30 a year: the orange shell of a small robot's right upper arm. Heights are below the shoulder roll axis, on the arm's own axis, with the arm hanging.

It slides down over the arm's frame from above. The frame has a ring of 26.5 mm radius between 42 and 50 mm, solid enough for screws at the back. Between 61 and 104 mm, a servo and a bearing housing reach 33.5 mm out from the axis. The shoulder servo ends at 35.1 mm; its lowest screws, at 32.75 mm and 10.25 mm to either side, should stay within a driver's reach from behind. A 4.5 mm lead comes in at the back too.

The elbow axis lies at 147 mm, and its bracket swings up to 136 mm, in any direction from side to front to side. Bent square, the forearm beyond the bracket rises beside the shell, above the rim's height; its nearest edge is 40 mm out from the elbow axis and 117 mm down. The shell carries no load.

The frame is narrow at the top and wide below, and the shell follows it: a collar of 28.5 mm radius, then a barrel that swells to 38 mm. With a 1.8 mm wall the collar runs on the ring with 0.2 mm of play, and the barrel clears the servo. The lower rim ends at 134 mm, 2 mm above the elbow's bracket, and rises 5 mm in front. The bent forearm passes 2 mm outside the barrel and its panel.

The collar is notched front and back, 26.7 mm wide and down to 37.5 mm; the rear notch leaves the servo's lowest screws within reach. From there a narrower slot runs on to 42 mm for the lead. The collar's top slants by 12°, higher on the outer side. The outer flank has a panel raised 0.7 mm.

Two screws at the back, 46 mm down and 35° to either side, hold it to the ring. It is printed in PLA, upright on its lower rim, with support under the front arch and, inside, under the step from barrel to collar; then it is sanded and painted.

The part in OpenSCAD (millimetres):

```openscad
// Right upper arm cover.

$fn = 96;
eps = 0.01;

FAR = 250;
SKIN = 2;
WALL = 3;
CLEAR = 3.4;
HEAD_ROOM = 6.6;
SERVO_TAIL = 35.1;
SERVO_SIDE = 12.35;
ARM_BARREL = [[33.5, -52], [35.8, -62], [37.3, -75], [38, -92], [37.2, -115], [35.6, -134]];
ARM_WALL = 1.8;
ARM_COLLAR_R = 28.5;
ARM_COLLAR_TOP = -31;
ARM_COLLAR_SLANT = 12;
ARM_SCREW_Z = -46;
ARM_PANEL = [[12, -58], [12, -80], [27, -84], [27, -106], [17, -114], [17, -131], [45, -131], [45, -58]];
ARM_ARCH = 5;  // the lower rim rises in front
PANEL_H = 0.7;
COVER_SCREW_ANGLES = [-35, 35];
BULKHEAD_T = 8;

// Slope at the end of a curve, from its three nearest chords: directions d and lengths h.
function end_slope(d0, d1, d2, h0, h1, h2) =
    let (a = (d1 - d0) / (h0 + h1),
         b = (d2 - d1) / (h1 + h2))
    d0 - h0 * a + h0 * (h0 + h1) * (b - a) / (h0 + h1 + h2);

// Relaxes the inner slopes until the curvature is continuous.
function smooth_slopes(m, d, h, rounds = 40) =
    rounds == 0 ? m :
    let (n = len(h))
    smooth_slopes([
        for (i = [0:n])
            i == 0 || i == n ? m[i] :
            (3 * (h[i] * d[i - 1] + h[i - 1] * d[i]) - h[i] * m[i - 1] - h[i - 1] * m[i + 1])
                / (2 * (h[i - 1] + h[i]))
    ], d, h, rounds - 1);

// A smooth cubic curve through a row of at least four points.
function spline(p, steps = 10) =
    let (n = len(p) - 1,
         h = [for (i = [0:n - 1]) norm(p[i + 1] - p[i])],
         d = [for (i = [0:n - 1]) (p[i + 1] - p[i]) / h[i]],
         first = end_slope(d[0], d[1], d[2], h[0], h[1], h[2]),
         last = end_slope(d[n - 1], d[n - 2], d[n - 3], h[n - 1], h[n - 2], h[n - 3]),
         m = smooth_slopes([for (i = [0:n]) i == 0 ? first : i == n ? last : d[i]], d, h))
    concat([
        for (i = [0:n - 1], k = [0:steps - 1])
            let (u = k / steps, v = 1 - u)
            p[i] * (1 + 2 * u) * v * v + m[i] * h[i] * u * v * v
                + p[i + 1] * u * u * (3 - 2 * u) - m[i + 1] * h[i] * u * u * v
    ], [p[n]]);

function grown(profile, by) = [for (p = profile) p + [by, 0]];

// A block between three pairs of limits; r rounds its edges along y.
module block(x, y, z, r) {
    translate([0, y[1], 0])
        rotate([90, 0, 0])
            linear_extrude(y[1] - y[0])
                translate([x[0] + r, z[0] + r])
                    offset(r)
                        square([x[1] - x[0] - 2 * r, z[1] - z[0] - 2 * r]);
}

// A body of revolution about z, from points [radius, height].
module turned(outline) {
    rotate_extrude($fn = 192)
        polygon(outline);
}

// Clearance holes under the heads, and counterbores over them.
module screw_seat(grip, room, d = CLEAR, head = HEAD_ROOM) {
    translate([0, 0, -grip - 0.2])
        cylinder(d = d, h = grip + 0.4);
    cylinder(d = head, h = room);
}

// Two screws at the back of a limb cover
module cover_spots(radius, z) {
    for (angle = COVER_SCREW_ANGLES)
        rotate([0, 0, angle])
            translate([0, radius, z])
                rotate([-90, 0, 0])
                    children();
}

// Slightly raised panel with a stepped edge on the flank of a barrel.
module side_panel(barrel, panel) {
    intersection() {
        turned(concat(
            [[20, barrel[0][1]]],
            spline(grown(barrel, PANEL_H)),
            [[20, barrel[len(barrel) - 1][1]]]
        ));
        translate([0, FAR, 0])
            rotate([90, 0, 0])
                linear_extrude(2 * FAR)
                    offset(r = -1.5) offset(delta = 1.5)
                        offset(r = 1.5) offset(delta = -1.5)
                            polygon(panel);
    }
}

module left_upper_arm_cover() {
    top = ARM_BARREL[0][1];
    bottom = ARM_BARREL[len(ARM_BARREL) - 1][1];
    inner = ARM_COLLAR_R - ARM_WALL;
    lining = grown([[34.6, -56], for (i = [1:len(ARM_BARREL) - 1]) ARM_BARREL[i]], -ARM_WALL);

    difference() {
        union() {
            turned(concat(
                [[0, -15], [ARM_COLLAR_R, -15], [ARM_COLLAR_R, top + 1.5], [ARM_BARREL[0][0] - 1.2, top + 1]],
                spline(ARM_BARREL),
                [[0, bottom]]
            ));
            side_panel(ARM_BARREL, ARM_PANEL);
        }

        turned(concat(
            [[0, 0], [inner, 0], [inner, top], [inner + 4, top - 1.5]],
            spline(lining),
            [[lining[len(lining) - 1][0], bottom - eps], [0, bottom - eps]]
        ));

        translate([0, 0, ARM_COLLAR_TOP])
            rotate([0, -ARM_COLLAR_SLANT, 0])
                translate([-FAR, -FAR, 0])
                    cube([2 * FAR, 2 * FAR, FAR]);

        block([-SERVO_SIDE - 1, SERVO_SIDE + 1], [-FAR, FAR], [-SERVO_TAIL - 2.4, 0], 1.5);

        // the lead's way in
        block([WALL - SERVO_SIDE, SERVO_SIDE - WALL], [0, FAR], [ARM_SCREW_Z + BULKHEAD_T / 2, 0], 3);

        translate([0, 0, bottom + ARM_ARCH - 100])
            rotate([90, 0, 0])
                cylinder(d = 200, h = FAR, $fn = 360);

        cover_spots(ARM_COLLAR_R - 0.3, ARM_SCREW_Z)
            screw_seat(SKIN, 2);
    }
}

mirror([1, 0, 0])
    left_upper_arm_cover();
```
